- This plate holds the work on a CNC tilting rotary table. Chucks and fixtures are bolted to it, and it turns without end.
- Existing fixtures need a 160 mm plate with four 12 mm T-slots (DIN 650) and a centre bore of 35 H7, 30 mm deep, with 25 mm clear through.
- Datum: axis and nose face of the spindle below. The nose is 90 mm across, with a 46 mm recess 5.5 mm deep and a 25 mm bore. It can be drilled and tapped.
- The head's casting lies 1 mm below the nose face.
- A fixed pointer must read the angle to one degree. Its tip stands 2 mm above the nose face, at 81 mm radius.
- Loads: 25 kg of work, 600 N of cutting force at the plate, and 140 N m about the axis when clamped.
- Flood coolant and chips; nuts and fixtures are changed often.
- 200 a year.

The fixtures fix the top of this plate and the spindle nose fixes its underside.

- **Thickness, 30 mm:** the 35 mm bore runs through the whole plate, and the 25 mm hole lies in the 5 mm spigot below. The slots are 20 mm deep, so 10 mm of floor remains, and 9.7 mm over the groove beside the spigot.
- **Slots:** they open at the rim, so nuts slide in. The 20 mm undercuts stop 3.5 mm short of the centre bore.
- **Seat:** the spigot is 0.02 mm under the recess and 0.5 mm shorter, so that it centres the plate while the flat face carries it. In a plain corner between spigot and underside, the radius that grinding leaves would ride on the recess's square edge and hold the plate off the nose. So a groove 1 mm wide, and 0.3 mm deep after grinding, relieves that corner in both spigot and underside. With the end's chamfer, it leaves 3.4 mm of the spigot's length to centre the plate.
- **Screws:** four M8 on a 64 mm circle sit between the slots, heads sunk. At 15 kN each, 4 × 15 kN × 0.12 × 0.032 m = 230 N m, above the 140 needed.
- **Scale:** 360 marks are cut at the foot of the rim, below the slots, so none is interrupted. Marks alone can't show which angle the pointer stands at, so there are figures 3 mm high at every 10°, from 5 to 8 mm above the underside, between the marks and the slots. The widest takes 6 mm of the 14 mm from one ten to the next. They rise to the right, so the reading grows as the plate turns clockwise, seen from above. The pointer stands 38° clockwise from a slot when the slots are square to the head, so the 0 is cut there. The screws let the plate on in four ways: it is fitted with its 0 at the pointer while the table stands at zero.

It is turned from C45, slotted and induction hardened against wear from nuts and fixtures. Grinding then trues the top, throats, bore, spigot and underside.

The model, in build123d:

```python
"""Faceplate. The origin is the centre of its top face, z up: the spindle's nose face lies at z = -30."""

from math import acos, atan2, cos, degrees, hypot, pi, radians, sin, tan
from build123d import *

RIGHT = (1, 0, 0)
FRONT = (0, -1, 0)
BACK = (0, 1, 0)
DOWN = (0, 0, -1)
UP = (0, 0, 1)
HANGING = (Align.CENTER, Align.CENTER, Align.MAX)
CUT = Mode.SUBTRACT
METRIC = {2: (0.4, 2.4, 4.5), 3: (0.5, 3.4, 6.5), 4: (0.7, 4.5, 8), 5: (0.8, 5.5, 9.5),
          6: (1, 6.6, 11), 8: (1.25, 9, 14), 10: (1.5, 11, 18)}  # pitch, clearance hole, counterbore


class Holes:
    """Like holes, at several places."""

    def __init__(self, at, d, depth, kind="drill", pitch=0, sink=None):
        self.at, self.d, self.depth, self.kind, self.pitch, self.sink = at, d, depth, kind, pitch, sink

    def _replace(self, at, depth):
        return Holes(at, self.d, depth, self.kind, self.pitch, self.sink)


class SimpleNamespace:
    """The sizes and places of one axis, by name."""

    def __init__(self, name, body, frame, pose, hand, bearing, shoulder, hub, pilot, neck, bore, ring, ring_t, ring_bore, bolts,
                 collar, chamber, floor, seal, front_seal, brake, piston, boss,
                 module, teeth, width, helix, centres, thread, spur, driver, idler, gear, servo, key, pinion_z):
        self.name, self.body, self.frame, self.pose, self.hand = name, body, frame, pose, hand
        self.bearing, self.shoulder, self.hub, self.pilot, self.neck, self.bore = bearing, shoulder, hub, pilot, neck, bore
        self.ring, self.ring_t, self.ring_bore, self.bolts = ring, ring_t, ring_bore, bolts
        self.collar, self.chamber, self.floor, self.seal, self.front_seal = collar, chamber, floor, seal, front_seal
        self.brake, self.piston, self.boss = brake, piston, boss
        self.module, self.teeth, self.width, self.helix, self.centres, self.thread = module, teeth, width, helix, centres, thread
        self.spur, self.driver, self.idler, self.gear = spur, driver, idler, gear
        self.servo, self.key, self.pinion_z = servo, key, pinion_z


def on(point, normal, x_dir=None):
    """A place on a face, with z out of the metal."""
    return Location(Plane(origin=point, x_dir=x_dir, z_dir=normal))


def circle(count, d, z=0, start=0, normal=UP):
    turns = [radians(start + 360 * k / count) for k in range(count)]
    return [on((d / 2 * cos(t), d / 2 * sin(t), z), normal) for t in turns]


def corners(width, height):
    return [Pos(x * width / 2, y * height / 2) for x in (-1, 1) for y in (-1, 1)]


def tapped(at, size, depth, sink=None):
    d, pitch = (size, METRIC[size][0]) if size in METRIC else size
    return Holes(at, d, depth, "tap", pitch, sink)


def tap_drill(h):
    """Diameter and depth of the hole under a thread."""
    return round(h.d - h.pitch, 1) if h.d < 14 else round(2 * (h.d - h.pitch)) / 2, round(h.depth + 3 * h.pitch, 1)


def lead_in(at, d, size=1):
    """The chamfer at the mouth of a bore."""
    return Holes([at], d, size, "chamfer")


class Screws:
    """Like screws through one piece: its holes, where the heads bear, and the threads in the piece below."""

    def __init__(self, size, at, through, sunk=0):
        self.size, self.at, self.through = size, at, through
        self.d, self.length = map(int, size.split(" M")[1].split("x"))
        pitch, hole, room = METRIC[self.d]
        self.holes = Holes(at, hole, through, sink=(room, sunk) if sunk else None)
        self.seats = [p * Pos(Z=-sunk) for p in at]
        self.thread_depth = round(self.length - through + sunk + 2 * pitch, 1)

    def threads(self, place=Location(), which=slice(None)):
        return tapped([place * p * Pos(Z=-self.through) for p in self.at[which]], self.d, self.thread_depth)


TILT, TURN = 20, 2.5
EDGE_BREAK = 0.4
HALF, DEPTH, HEIGHT, AXIS_Z = 156, 153, 273, 150
KEY_H = 9
KEY_SLOT = 4
FLANGE_R = 123
FLANGE_FRONT = -31
FLANGE_SEAT = -12
TABLE_Y = -125
NOSE_Y = -211
WORM_Z = -16
GEAR_FLOOR_Y = -34
CABLE_AT = (-37.5, 3)
TABLE_D, TABLE_T, TABLE_Z = 160, 30, 70
CENTRE_D, THROUGH_D, SPIGOT_D, SPIGOT_H = 35, 25, 46, 5  # 35 H7 x 30 centre bore
RELIEF_W, RELIEF_DEPTH = 1, 0.3  # the groove at the spigot's corner, in both ground faces
SLOT_W, SLOT_DEPTH, TEE_W, TEE_H, SLOT_FROM = 12, 20, 20, 8, 31  # DIN 650 T-slot 12 H7
TICK_TIP, TICK_DEPTH, TICK_SHORT, TICK_LONG = 0.14, 0.15, 2.5, 4  # a 60 degree graver's cut at each degree, every fifth longer
SCALE_ZERO = -38  # where the pointer stands, with the slots square to the head
FIGURE_H, FIGURE_W, FIGURE_LINE, FIGURE_FROM, FIGURE_STEP = 3, 1.5, 0.3, 5, 1.6  # from the underside up; digits 1.6 degrees apart
STROKES = {"a": (0, 2), "b": (1, 1), "c": (1, -1), "d": (0, -2), "e": (-1, -1), "f": (-1, 1), "g": (0, 0)}  # as on a seven-segment display
DIGITS = "abcdef", "bc", "abdeg", "abcdg", "bcfg", "acdfg", "acdefg", "abc", "abcdefg", "abcdfg"
ADAPTER_BACK = 214
TRAY_X = 169
MOTOR_Z = 66
GEAR_FLOOR_Z = 46
HOOD_FOOT_T = 8
SHEET = 1.5
PANEL_T = 4
TAG_T = 0.8
LAND_T = 3
COVER_T = 7
END_COVER = (138, 137, 8, 8)
HATCH = (66, 74, 7, 2)
GEAR_LID = (248, 124, 10, 2)
REAR_LEFT = -112
REAR_LOW = 38
REAR_HIGH = 252
MANIFOLD = (90, 70, 20)
BASE = Pos(Z=KEY_H - KEY_SLOT)  # the guide keys stand out below the housing
HEAD = BASE * Pos(Z=AXIS_Z) * Rot(Y=-TILT)
A = SimpleNamespace(
    name="Tilt", body=BASE, frame=Pos(0, 90, AXIS_Z) * Rot(X=-90), pose=-TILT, hand=1,
    bearing=(140, 200, 25), shoulder=-30, hub=153, pilot=112, neck=110, bore=88, ring=226, ring_t=12, ring_bore=164, bolts=127,
    collar=20, chamber=180, floor=21, seal=(110, 130, 12), front_seal=(200, 230, 15), brake=36, piston=200, boss=130,
    module=2.5, teeth=64, width=24, helix=4.27, centres=97, thread=50, spur=2, driver=24, idler=40, gear=45,  # 1:120
    servo=(80, 185, 70, 19, 40), key=(6, 20, 3.5), pinion_z=12)  # servo 80 flange
C = SimpleNamespace(
    name="Rotary", body=HEAD, frame=Pos(0, TABLE_Y, WORM_Z) * Rot(X=180), pose=-TURN, hand=-1,
    bearing=(80, 120, 16), shoulder=-25, hub=90, pilot=51, neck=50, bore=THROUGH_D, ring=150, ring_t=14, ring_bore=94, bolts=66,
    collar=15, chamber=108, floor=13, seal=(50, 65, 8), front_seal=(90, 110, 8), brake=25, piston=140, boss=70,
    module=1.85, teeth=54, width=20, helix=4.1, centres=63, thread=40, spur=1, driver=27, idler=38, gear=60,  # 1:120
    servo=(60, 125, 50, 14, 30), key=(5, 20, 3), pinion_z=6)  # servo 60 flange
AXES = (A, C)
THROW = 0.4
WORM_BEARING = (15, 35, 11)
SLEEVE_SUNK = 20
IDLER_BOSS = (19, 5)
DISC_GAP = 0.2
LINING_T = 1
LINING_W = 8
DISC_FRONT = DISC_GAP + LINING_T
LID_SEAT = 21
LID_BACK = 26
RING_END = 28
SPRING_Z = 5
SPRING_T = 0.5
MOTOR_PLATE_T = 10
DOWEL = (6, 20)
DOWEL_TURN = 67.5
DOG_T = 3
CLAMP = (46, 6, 12)
PAIR_Z = -17
CAP_Z = 7
TAKE_UP = 2
A.ball, C.ball, A.relief, C.relief = 2.5, 2, 0.03, 0.06  # each wheel's flanks are eased at the foot, so that its roots take a ball cutter
NIP = 0.2
TIGHT = 0.02
MOTOR_PLATE_AT = on((0, FLANGE_SEAT, 0), FRONT, RIGHT)
A.worm, C.worm = Pos(A.centres, A.frame.position.Y, GEAR_FLOOR_Z), on((C.centres, GEAR_FLOOR_Y, WORM_Z), FRONT, RIGHT)
A.mesh, C.mesh = AXIS_Z - GEAR_FLOOR_Z - TAKE_UP, GEAR_FLOOR_Y - TABLE_Y - TAKE_UP
A.mouth, C.mouth = HEIGHT - GEAR_FLOOR_Z, GEAR_FLOOR_Y - NOSE_Y
A.nose, C.nose = FLANGE_SEAT - A.frame.position.Y, WORM_Z + TABLE_T - TABLE_Z
for a in AXES:
    a.front, a.seat = a.shoulder - a.bearing[2], a.mouth - SLEEVE_SUNK
    a.pair = a.seat + PAIR_Z - TAKE_UP
    a.nut = a.pair + 2 * WORM_BEARING[2]
    a.to_idler, a.to_motor = a.spur * (a.gear + a.idler) / 2, a.spur * (a.driver + a.idler) / 2
SPAN = hypot(C.centres, WORM_Z)
A.swing = 0
C.swing = degrees(atan2(-WORM_Z, -C.centres) + acos((SPAN**2 + C.to_idler**2 - C.to_motor**2) / (2 * SPAN * C.to_idler)))
A.motor = on((A.centres + A.to_idler + A.to_motor, A.frame.position.Y, MOTOR_Z), DOWN, RIGHT)
C.motor = MOTOR_PLATE_AT * Pos(Z=-MOTOR_PLATE_T)


def meshed(gear, teeth, place, count):
    """The place, turned so that a gear of count teeth on it meshes with the given one."""
    out, back = (gear.inverse() * place).position, (place.inverse() * gear).position
    sense = Plane(gear).z_dir.dot(Plane(place).z_dir)
    return place * Rot(Z=degrees(atan2(back.Y, back.X) + (sense * atan2(out.Y, out.X) * teeth + pi) / count))


for a in AXES:
    a.stud = a.worm * Rot(Z=a.swing) * Pos(a.to_idler, 0, -IDLER_BOSS[1]) * Rot(X=180)
    a.cover, a.cap = a.worm * Pos(Z=a.mouth), a.worm * Pos(Z=a.seat)
    a.fixed = a.body * a.frame
    a.spindle = a.fixed * Rot(Z=a.pose)
    a.cylinder, a.disc = a.fixed * Pos(Z=a.brake), a.spindle * Pos(Z=a.brake)
    a.shaft = a.body * a.worm * Pos(Z=TAKE_UP) * Rot(Z=a.hand * a.pose * a.teeth)
    a.idler_at = meshed(a.shaft, a.gear, a.body * a.stud, a.idler)
    a.rotor = meshed(a.idler_at, a.idler, a.body * a.motor, a.driver)
    a.pinion = a.rotor * Pos(Z=a.pinion_z)
    a.pinion_hub = a.spur * (a.driver - 3)
    a.grub = tapped([on((0, a.pinion_hub / 2, 5), BACK)], 4, (a.pinion_hub - a.servo[3]) / 2 + 1)
    a.post = a.stud * Pos(Y=THROW)
    a.dowels = Holes(circle(2, a.bolts, a.shoulder - NIP, DOWEL_TURN), DOWEL[0] - TIGHT, DOWEL[1] / 2 + 1, "ream")
    a.dowel_seats = a.dowels._replace(at=circle(2, a.bolts, a.width / 2, DOWEL_TURN), depth=a.width / 2 - a.shoulder)
    a.dowel_ways = Holes(a.dowel_seats.at, METRIC[DOWEL[0]][1], a.dowel_seats.depth - a.dowels.depth)  # lets reamer and dowel in
    a.lining = (a.piston - 1 - 2 * LINING_W, a.piston - 1, LINING_T)
    a.spigot = a.piston + 2  # the cylinder's mouth, which the piston's O-ring passes without touching
C.cover *= Rot(Z=90)
ARROW_SCREWS = 6.5
SCREWS = {
    "Flange screw": Screws("ISO4762 M8x20", [Rot(Y=-t) * on((92, FLANGE_FRONT - 4, 0), FRONT)
                                             for t in (45, 90, 135, 180, 245, 270, 295)], 23, 13),
    "Faceplate screw": Screws("ISO4762 M8x35", circle(4, 64, start=45), TABLE_T, 8.5),
    "Top cover screw": Screws("ISO4762 M4x10", circle(2, 79), COVER_T, 4.5),
    "Side cover screw": Screws("ISO4762 M4x10", circle(2, 76), COVER_T, 4.5),
    "Head cover screw": Screws("ISO4762 M4x10", circle(2, 83), COVER_T, 4.5),
    "End cover screw": Screws("ISO4762 M5x12", corners(124, 120), END_COVER[3], 5.5),
    "Hatch screw": Screws("ISO7380 M4x8", corners(51, 59), HATCH[3]),
    "Pointer screw": Screws("ISO7045 M3x6", circle(2, 7, start=90), 1),
    "Nameplate screw": Screws("ISO7045 M3x4", corners(92, 51), TAG_T),
    "Tag screw": Screws("ISO7045 M2x4", circle(2, 28), TAG_T),
    "Arrow screw": Screws("ISO7045 M2x4", [Rot(Z=t) * on((FLANGE_R + TAG_T, 0, 0), RIGHT) for t in (-ARROW_SCREWS, ARROW_SCREWS)], TAG_T),
    "Adapter screw": Screws("ISO4762 M8x22", [on((TRAY_X, y, z), RIGHT)
                                              for y, z in ((13, 260), (13, 100), (136, 228), (136, 100))], TRAY_X - HALF, 3),
    "Hood screw": Screws("ISO4762 M5x16", [Pos(x, y, MOTOR_Z + HOOD_FOOT_T) for x, y in ((339, 12), (339, 118), (183, 12))], HOOD_FOOT_T),
    "Hood back screw": Screws("ISO7380 M4x8", [on((x, ADAPTER_BACK + PANEL_T + SHEET, z), BACK)
                                               for x, z in ((275, 120), (275, 260), (185, 276))], SHEET),
    "Panel screw": Screws("ISO4762 M5x12", [Pos(46, 90), Pos(46, -9), Pos(46, -108), Pos(-28, -108)], PANEL_T),
    "Rear cover screw": Screws("ISO7380 M4x10", [on((x, DEPTH + LAND_T, z), BACK) for x in (-121, -40, 40, 125)
                                                 for z in (29, 106, 184, 261) if x < REAR_LEFT or not REAR_LOW < z < REAR_HIGH], LAND_T),
    "Rear end screw": Screws("ISO4762 M5x20", [on((TRAY_X, 196, z), RIGHT) for z in (120, 232)], TRAY_X - HALF),
    "Clamp screw": Screws("ISO7380 M4x16", [on((x, CLAMP[1], 0), BACK) for x in (-12.5, 9.5)], 2 * CLAMP[1]),
    "Gear lid screw": Screws("ISO7380 M5x10", [Pos(x, y) for x in (-110, -20, 110) for y in (-56, 56)], GEAR_LID[3]),
    "Earth screw": Screws("ISO7045 M4x8", [Pos(262, 150, MOTOR_Z + 0.8)], 0.8),
    "Key screw": Screws("ISO4762 M5x12", [Location()], KEY_H, 5.5),
    "Manifold screw": Screws("ISO4762 M5x30", [Pos(-37, 9), Pos(38, -24)], MANIFOLD[2]),
    "Valve screw": Screws("ISO4762 M3x20", [Pos(x, -7, 15) for x in (-9.5, 9.5)], 15),
    "Switch screw": Screws("ISO4762 M3x12", circle(2, 18, start=90), 8),
    "Cap screw": Screws("ISO4762 M4x16", circle(4, 52, CAP_Z + 3, 45), CAP_Z + 3),
    "Motor plate screw": Screws("ISO4762 M5x12", circle(4, 104, start=45), MOTOR_PLATE_T, 5.5),
    "Tilt motor screw": Screws("ISO4762 M6x20", circle(4, 90, -8, 45, DOWN), 8),
    "Rotary motor screw": Screws("ISO4762 M5x16", circle(4, 70, -8, 45, DOWN), 8),
    "Tilt ring screw": Screws("ISO4762 M6x16", circle(8, 212, A.front - A.ring_t, normal=DOWN), A.ring_t, 6.5),
    "Rotary ring screw": Screws("ISO4762 M5x16", circle(6, 135, C.front - C.ring_t, normal=DOWN), C.ring_t, 6),
    "Tilt wheel screw": Screws("ISO4762 M6x45", circle(8, A.bolts, A.width / 2), A.width / 2 - A.shoulder, 6.5),
    "Rotary wheel screw": Screws("ISO4762 M6x40", circle(4, C.bolts, C.width / 2, 20), C.width / 2 - C.shoulder, 6.5),
    "Tilt disc screw": Screws("ISO4762 M5x40", circle(6, 98, RING_END + DOG_T), RING_END + DOG_T - DISC_FRONT),
    "Rotary disc screw": Screws("ISO4762 M5x30", circle(10, 37.5, RING_END), RING_END - DISC_FRONT, 5.5),  # class 12.9, on dry faces
    "Tilt cylinder screw": Screws("ISO7380 M5x12", [p for t in (20, 60, 120, 160) for p in circle(2, A.piston + 11, LID_BACK, t)],
                                  LID_BACK - LID_SEAT),
    "Rotary cylinder screw": Screws("ISO7380 M5x12", circle(6, C.piston + 11, LID_BACK), LID_BACK - LID_SEAT),
    **{f"{a.name} {name} screw": Screws("ISO7380 M4x5", circle(8, d, SPRING_Z, normal=DOWN), SPRING_T)
       for a in AXES for name, d in (("boss", a.boss - 10), ("piston", a.lining[0] - 10))},
    "Home dog": Screws("ISO4762 M4x8", [on((C.hub / 2, 0, WORM_Z - CABLE_AT[1]), RIGHT)], 0, 0.5),
}
TICK = [(TABLE_D / 2 - TICK_DEPTH + out, side * (TICK_TIP / 2 + out * tan(radians(30)))) for side, out in ((-1, 0.3), (-1, 0), (1, 0), (1, 0.3))]
TICKS = [(Rot(Z=SCALE_ZERO + turn), TICK_SHORT if turn % 5 else TICK_LONG) for turn in range(360)]
FIGURES = [(Rot(Z=SCALE_ZERO + turn + FIGURE_STEP * (k - (len(str(turn)) - 1) / 2)), int(digit))
           for turn in range(0, 360, 10) for k, digit in enumerate(str(turn))]


def disc(d, z0, z1, mode=Mode.ADD):
    with Locations((0, 0, max(z0, z1))):
        Cylinder(d / 2, abs(z1 - z0), align=HANGING, mode=mode)


def drill(*sets):
    add([place * Pos(Z=-depth) * (Solid.make_cone(d / 2, d / 2 + depth, depth) if h.kind == "chamfer" else Solid.make_cylinder(d / 2, depth))
         for h in sets for place in h.at for d, depth in filter(None, [(h.d, h.depth), h.sink, h.pitch and tap_drill(h)])], mode=CUT)


def rims(part, *places):
    """The round edges about z at these (diameter, z)."""
    return [e for e in part.edges().filter_by(GeomType.CIRCLE)
            if any(abs(2 * e.radius - d) < 0.2 and (e.arc_center - Vector(0, 0, z)).length < 0.01 for d, z in places)]


def faceplate_blank():
    with BuildPart() as blank:
        disc(TABLE_D, -TABLE_T, 0)
        disc(SPIGOT_D - 0.02 + 2 * RELIEF_W, -TABLE_T, RELIEF_DEPTH - TABLE_T, CUT)
        disc(SPIGOT_D - 0.02 - 2 * RELIEF_DEPTH, -TABLE_T - SPIGOT_H, 0)
        disc(SPIGOT_D - 0.02, -TABLE_T - SPIGOT_H, -TABLE_T - RELIEF_W)
        disc(CENTRE_D, -TABLE_T, 0, CUT)
        disc(THROUGH_D, -TABLE_T - SPIGOT_H, 0, CUT)
        chamfer(rims(blank, (TABLE_D, 0), (CENTRE_D, 0), (SPIGOT_D, -TABLE_T - SPIGOT_H)), 0.6)
        chamfer(rims(blank, (TABLE_D, -TABLE_T)), EDGE_BREAK)
    return blank.part


def digit_cut(digit):
    """What the engraver takes out for a digit, in straight strokes. It lies in xy, with z out of the metal."""
    with BuildSketch() as section:
        for x, y in [STROKES[s] for s in DIGITS[digit]]:
            with Locations((x * (FIGURE_W - FIGURE_LINE) / 2, y * (FIGURE_H - FIGURE_LINE) / 4)):
                Rectangle(*((FIGURE_LINE, (FIGURE_H + FIGURE_LINE) / 2) if x else (FIGURE_W, FIGURE_LINE)))
    return Solid.extrude(section.sketch.face(), (0, 0, 2 * TICK_DEPTH))


digit_cuts = [digit_cut(digit) for digit in range(10)]
figure_at = on((TABLE_D / 2 - TICK_DEPTH, 0, FIGURE_FROM + FIGURE_H / 2 - TABLE_T), RIGHT, BACK)


def slots(width, depth, height, taper=0):
    with BuildSketch(Plane.XY.offset(-depth)) as floor:
        with PolarLocations(SLOT_FROM + TABLE_D / 4, 4):
            SlotCenterToCenter(TABLE_D / 2, width)
    extrude(floor.sketch, height, taper=taper, mode=CUT)

with BuildPart() as plate:
    add(faceplate_blank())
    slots(SLOT_W, SLOT_DEPTH, SLOT_DEPTH)
    slots(TEE_W, SLOT_DEPTH, TEE_H)
    ends = [e for e in plate.edges().filter_by_position(Axis.Z, -SLOT_DEPTH - 1, -1) if hypot(e.center().X, e.center().Y) > TABLE_D / 2 - 1]
    chamfer([e for e in ends if round(e.center().Z) != TEE_H - SLOT_DEPTH], EDGE_BREAK)  # flanks and floor, where the slots leave the rim
    slots(SLOT_W, EDGE_BREAK, 1, -45)
    holes = SCREWS["Faceplate screw"].holes
    drill(holes, *[lead_in(p, holes.sink[0], EDGE_BREAK) for p in holes.at])
    vee = Pos(Z=-TABLE_T) * Face(Wire.make_polygon(TICK))
    add([turn * Solid.extrude(vee, (0, 0, length)) for turn, length in TICKS], mode=CUT)
    add([turn * figure_at * digit_cuts[digit] for turn, digit in FIGURES], mode=CUT)

result = plate.part
```
